- Joins a robot's load plate to the slewing ring that turns it.
- Datum: the ring's axis and the top face of its outer race.
- Outer race: eight M8 threads at radius 194, the first at 22.5°. Gear roots at radius 206; a fixed wall at 217.
- Load plate: 8 mm steel lying flat on top, with a 220 opening that a camera looks through. Four M8 screws come down through it at radius 140, at 0°, 90°, 180° and 270°. Two 8 mm locating pins at radius 140, at 45° and 225°, must stand up into it.
- A sensor below, at radius 125 and 180°, needs a steel target.
- Load: 5.2 kN down, 1.0 kN m tilting, 420 N m of torque.
- 1,000 a year, indoors.

The plate must lie flat on this part, so nothing may stand above its top. The eight screws into the race are countersunk.

A flat disc does the whole job. It is laser cut from 6061-T6, 12 mm thick, then countersunk and reamed on the mill and tapped in a jig. The 12 mm give the plate's M8 screws a thread of 1.5 diameters in aluminium.

Its diameter of 408 covers the race's screws and stays inside the gear's roots. The 224 hole leaves the camera's view to the plate's own opening.

Tilting moves the load's centre 1.0 / 5.2 = 0.19 m from the axis, still inside the 204 mm rim, so the plate's four screws hardly see any lift.

Two reamed holes hold the locating pins by a press fit. An M6 thread takes a steel screw as the sensor's target, since aluminium would be a poorer one. Black anodising protects the surface.

The model, in CadQuery:

```python
"""Plate carrier."""

import math
import cadquery as cq

PLATE_SCREW_R = 140
CARRIER_D, CARRIER_HOLE, CARRIER_T = 408, 224, 12
OUTER_BOLT_R = 194
ZERO_R = 125
SUNK_HEAD = 17.9
CLEAR = {3: 3.4, 4: 4.5, 5: 5.5, 6: 6.6, 8: 9, 10: 11}
DOWEL_SEAT = 7.98
LEAD_IN = 0.5


def sin(a):
    return math.sin(math.radians(a))


def cos(a):
    return math.cos(math.radians(a))


def polar(r, angle):
    return r * cos(angle), r * sin(angle)


def circle_of(r, count, start=0):
    return [polar(r, start + 360 * k / count) for k in range(count)]


PLATE_SCREWS, PLATE_DOWELS = circle_of(PLATE_SCREW_R, 4), circle_of(PLATE_SCREW_R, 2, 45)
OUTER_BOLTS = circle_of(OUTER_BOLT_R, 8, 22.5)
ZERO_AT = (-ZERO_R, 0)

carrier_blank = cq.Workplane("XY").circle(CARRIER_D / 2).circle(CARRIER_HOLE / 2).extrude(CARRIER_T)

carrier = (
    carrier_blank.faces(">Z")
    .workplane(origin=(0, 0, CARRIER_T))
    .pushPoints(OUTER_BOLTS)
    .cskHole(CLEAR[8], SUNK_HEAD + 0.5, 90)
    .pushPoints(PLATE_SCREWS)
    .hole(8)
    .pushPoints([ZERO_AT])
    .hole(6)
    # Reamed or bored holes with a lead-in.
    .pushPoints(PLATE_DOWELS)
    .cskHole(DOWEL_SEAT, DOWEL_SEAT + 2 * LEAD_IN, 90)
)

result = carrier
```
